- Seals two flat stainless flanges, and keeps them in line while the clamp is closed.
- Each flange is 50.5 mm across with a 19 mm bore. Its face has a half-round groove of 1.6 mm radius on a 43.5 mm circle.
- The clamp, closed by hand, presses with 4.3 to 6.5 kN. It fits the flanges best with the faces 1.55 mm apart.
- Liquid at up to 10 bar tries to part the flanges with 2.0 kN.
- Water, beer, milk, butterfat, hop oil and alcohol, from -20 to 150 °C.
- Must stay in an upright face while the other half is brought up, yet peel out by hand for washing after each batch. Autoclaved at 121 °C with the clamp slack.
- 20,000 a year.

Fat and hop oil rule out EPDM, which swells in them; I choose FKM and will test its life in steam.

The ring is 2 mm thick, so at 1.55 mm its land is squeezed by 22.5 percent. I open its bore to 35 mm. Reaching in to the flange's 19 mm would give 1.65 times the area to squeeze with the same hand force. With 1,041 mm² the ring carries 6.2 MPa at 6.5 kN, and still about 2.2 MPa at the weakest closing with the pressure's pull taken off. The cost is a ring gap of about 1 ml, which has to be brushed out.

A round bead on each side finds the groove and centres the flanges. It stands 1.6 mm high, as deep as the groove, and is 3.3 mm wide against 3.2 mm, so that it grips lightly.

The ring is compression moulded, parted at the edges of one land to keep flash off the sealing faces.

CAD program (FreeCAD, mm):

```python
"""Gasket."""

import math

import FreeCAD as App
import Part
from FreeCAD import Vector

FLANGE_D = 50.5
GROOVE_D, GROOVE_R = 43.5, 1.6  # its gasket groove
GASKET_BORE, GASKET_T = 35, 2
BEAD_R = GROOVE_R + 0.05  # as high as the groove is deep and a little wider, so that it stays in an upright face

r_in, r_out, r_bead = GASKET_BORE / 2, FLANGE_D / 2, GROOVE_D / 2
z_flat = GASKET_T / 2
z_top = z_flat + GROOVE_R
# half the width of the bead where it meets the flat faces
bead_w = math.sqrt(BEAD_R**2 - (z_flat - (z_top - BEAD_R))**2)

# half section in the XZ plane
p1 = Vector(r_in, 0, -z_flat)
p2 = Vector(r_in, 0, z_flat)
p3 = Vector(r_bead - bead_w, 0, z_flat)
p4 = Vector(r_bead + bead_w, 0, z_flat)
p5 = Vector(r_out, 0, z_flat)
p6 = Vector(r_out, 0, -z_flat)
p7 = Vector(r_bead + bead_w, 0, -z_flat)
p8 = Vector(r_bead - bead_w, 0, -z_flat)

profile = Part.Wire([
    Part.LineSegment(p1, p2).toShape(),
    Part.LineSegment(p2, p3).toShape(),
    Part.Arc(p3, Vector(r_bead, 0, z_top), p4).toShape(),
    Part.LineSegment(p4, p5).toShape(),
    Part.LineSegment(p5, p6).toShape(),
    Part.LineSegment(p6, p7).toShape(),
    Part.Arc(p7, Vector(r_bead, 0, -z_top), p8).toShape(),
    Part.LineSegment(p8, p1).toShape(),
])
gasket = Part.Face(profile).revolve(Vector(0, 0, 0), Vector(0, 0, 1), 360)

result = gasket
Part.show(result)
```
